A touch screen stands 42 mm off the shell of an X-ray head. Four aluminium sleeves, Ø12 × 42 mm, bridge the gap on a 90 × 140 mm rectangle, with M6 screws through them that carry the screen. Between them a bundle of leads, 16 mm thick, crosses in the middle.

All this is in view and would collect dirt. Give me a part that hides it, keeps the sleeves together as one unit for assembly and can be wiped clean. Both faces it meets are flat and parallel. The sleeves take the clamping force; your part shouldn't.

Room: along the 140 mm direction, other parts begin 124 mm from the middle. The back of the screen covers at least 100 mm from the middle that way. We need 120 a year, in the head's white.

It is a small hollow frame without load, at 120 a year, so I print it in PA12 powder and paint it. A mould would not pay, and printing joins wall and sleeve holders in one piece.

The frame is 108 × 158 mm with a 3 mm wall. It follows the sleeves closely: their centres lie 9 mm inside the outer faces, and the corners have the same 9 mm radius. That keeps it hidden behind the screen and 45 mm away from the parts beside it.

Each corner holds a post of 17 mm with a 12.3 mm bore right through. The sleeves are bonded in with 0.15 mm of room all round, so frame and sleeves go on as one unit.

The frame is 41.4 mm high, 0.6 mm less than the sleeves. A print can come out 0.3 mm too high and paint adds up to 0.1 mm on each end face, so a frame as high as the sleeves could stand 0.5 mm above them and take the screws' force before they do. Frame and sleeves are bonded while both stand on a flat plate, with that end toward the shell. This leaves a gap of 0.1 to 0.9 mm behind the screen, and the sleeves alone take the force. Left open, the gap would collect dirt, so a 2 mm bead of neutral silicone goes on that end of the wall just before the screen's back is screwed on. It is still soft then and takes no force; what squeezes out is wiped off. The open middle leaves the leads free.

The part in CadQuery (millimetres):

```python
"""Screen neck. Hides the four sleeves and the leads between shell and screen."""

import cadquery as cq

WALL = 3  # of all plastic covers
CLAMP_Z = 70
CLAMP_FOOT = 45
CONSOLE_OUT = 42  # the sleeves' length
NECK_H = CONSOLE_OUT - 0.6  # print and paint can add 0.5, and the sleeves must still take the force


def oblong(width, height, r):
    """A block as high as the neck, with rounded upright edges."""
    return cq.Workplane("XY").rect(width, height).extrude(NECK_H).edges("|Z").fillet(r)


def rods(d, points):
    return cq.Workplane("XY").pushPoints(points).circle(d / 2).extrude(NECK_H)


CLAMP_BOLTS = [(x, z) for x in (-CLAMP_FOOT, CLAMP_FOOT) for z in (-CLAMP_Z, CLAMP_Z)]

width, height = 2 * (CLAMP_FOOT + 9), 2 * (CLAMP_Z + 9)
result = (
    oblong(width, height, 9)
    .cut(oblong(width - 2 * WALL, height - 2 * WALL, 9 - WALL))
    .union(rods(17, CLAMP_BOLTS))
    .cut(rods(12.3, CLAMP_BOLTS))
)
```
